One toy car docks with another through this block on its front, and the joint then carries the upper half of a robot. Measure depth back from the seated face, heights from the ground. The other car's socket is 16.4 mm wide and spans heights 7.1 to 15.8 at its bottom; it is 5.6 deep, with a mouth 18.7 wide, and the block must find its way in when 2.5 mm off line. Two 5 × 3 mm magnets at x = ±3.8, height 11.7, have to lie within 1 mm of the face and never come out. The car's front wall is 8 mm behind the face; two prongs, 4.6 mm wide and 4.8 high, reach forward from it to a depth of 4.15 behind the magnets, and a 1.5 mm cross pin, with a 1.7 mm knurl at one end, runs through them at depth 5.9, height 12.2. A 1.6 mm slider works along the middle at heights 7.8 to 10.2. A 1.5 mm rib on the socket's bottom, up to height 10.1, reaches 1.7 past the seated face and pushes the slider back. The magnets pull 4 N, and cars collide at up to 1 m/s. 100,000 a year.

The block takes every collision, so it is a closed ABS box cored from behind, with no opening in its face except the slider's slot.

It is 16.0 mm wide, which leaves 0.2 a side in the socket. The height is 7.8 mm, with a 0.5 mm step on top that takes up the rest and leaves 0.2 above. Bevels narrow the face to 13 mm, so the block enters up to 2.85 mm off line.

The magnets go in from behind, into 5.2 mm pockets with 0.95 mm of plastic in front: thin enough for the pull, and without a joint. The prongs then fill the pockets and the cross pin locks prongs and block together, so the magnets are shut in without glue. The block's cross bore is 1.55 mm, so the pin's shank slides through it; the knurl, 0.15 oversize there, has to be pressed through the block's side wall and on into the prong.

The slot is 2.0 mm wide and open below, so it needs no slide of its own.

The model, in CadQuery:

```python
"""Nose block. z is the height from the ground; y runs toward the car's tail from its rear axle, so the seated face lies at y = -67.3."""

import math
import cadquery as cq

RIB_DRAFT = 0.6
PIN_D = 1.5
MAGNET_D = 5.0
MAGNET_H = 3.0
MAGNET_X = 3.8
MAGNET_Z = 11.7
MAGNET_SKIN = 0.95
MAGNET_PLAY = 0.2
POCKET_R = (MAGNET_D + MAGNET_PLAY) / 2
SLIDER_T = 1.6
SLIDER_PLAY = 0.2
SOCKET_Y = (28.4, 34.0)
SOCKET_X = 8.2
COUPLED = 95.7
NOSE_Y, NOSE_X, NOSE_Z, NOSE_PIN_Y, NOSE_PIN_Z = (SOCKET_Y[0] - COUPLED, -59.3), SOCKET_X - 0.2, (7.3, 15.1), -61.4, 12.2
NOSE_FACE_X, NOSE_BEVEL = 6.5, 1.7
LATCH_Z = (7.8, 10.2)


def across(half):
    return -half, half


def lean(height, draft):
    return abs(height) * math.tan(math.radians(draft))


def tiers(x, z, levels, r=0):
    """A ruled loft along y through rectangles, each moved inward by its inset."""
    sections = []
    for y, inset in levels:
        section = cq.Sketch().rect(x[1] - x[0] - 2 * inset, z[1] - z[0] - 2 * inset)
        if r:
            section = section.vertices().fillet(r - inset)
        sections.append(section.moved(cq.Location(cq.Vector(0, 0, -y))))
    middle = ((x[0] + x[1]) / 2, 0, (z[0] + z[1]) / 2)
    return cq.Workplane("XZ", origin=middle).placeSketch(*sections).loft(ruled=True)


def pad(x, z, start, end, draft):
    """An extrusion along y that narrows from start to end by its draft."""
    return tiers(x, z, [(start, 0), (end, lean(end - start, draft))])


def nose_pin_hole(d):
    return cq.Workplane("YZ", origin=(0, NOSE_PIN_Y, NOSE_PIN_Z)).circle(d / 2).extrude(NOSE_X + 1, both=True)


def nose_slot():
    """The slider lies in it, and the rib of the other car's socket enters it."""
    return pad(across(SLIDER_T / 2 + SLIDER_PLAY), (5, LATCH_Z[1] + SLIDER_PLAY), NOSE_Y[1], NOSE_Y[0] - 1, -RIB_DRAFT)


face, back = NOSE_Y
nose = tiers(across(NOSE_X), NOSE_Z, [(back, 0), (face + 0.5, 0.07), (face, 0.5)], 0.7)
nose = nose.union(tiers(across(5), (NOSE_Z[1] - 1, NOSE_Z[1] + 0.5), [(back, 0), (face + 0.6, 0.07), (face + 0.1, 0.55)]))

# Bevels that lead into the funnel, and the step across the top
bevel = (
    cq.Workplane("XY")
    .polyline([
        (NOSE_FACE_X, face),
        (NOSE_X, face + NOSE_BEVEL),
        (NOSE_X + 1, face + NOSE_BEVEL),
        (NOSE_X + 1, face - 1),
        (NOSE_FACE_X, face - 1),
    ])
    .close()
    .extrude(20)
)
step = cq.Workplane("XY", origin=(0, face - 1, NOSE_Z[1] + 0.2)).box(8, 2.5, 20 - NOSE_Z[1] - 0.2, centered=(True, False, False))
nose = nose.cut(bevel).cut(bevel.mirror("YZ")).cut(nose_slot()).cut(step)

# Pockets of the magnets and the prongs
magnets = (
    cq.Workplane("XZ", origin=(0, back, MAGNET_Z))
    .pushPoints([(-MAGNET_X, 0), (MAGNET_X, 0)])
    .circle(POCKET_R - 0.01)
    .extrude(back - face - MAGNET_SKIN)
)
prong = pad(
    (MAGNET_X - POCKET_R, MAGNET_X + POCKET_R),
    (MAGNET_Z - POCKET_R, MAGNET_Z + POCKET_R),
    face + MAGNET_SKIN + MAGNET_H,
    back + 1,
    -RIB_DRAFT,
)
bridge = pad(
    across(MAGNET_X),
    (MAGNET_Z - POCKET_R, LATCH_Z[1] + SLIDER_PLAY - 0.05),
    face + MAGNET_SKIN + MAGNET_H,
    back + 1,
    -RIB_DRAFT,
)
nose = nose.cut(magnets).cut(prong).cut(prong.mirror("YZ")).cut(bridge)
nose = nose.cut(nose_pin_hole(PIN_D + 0.05))

result = nose
```
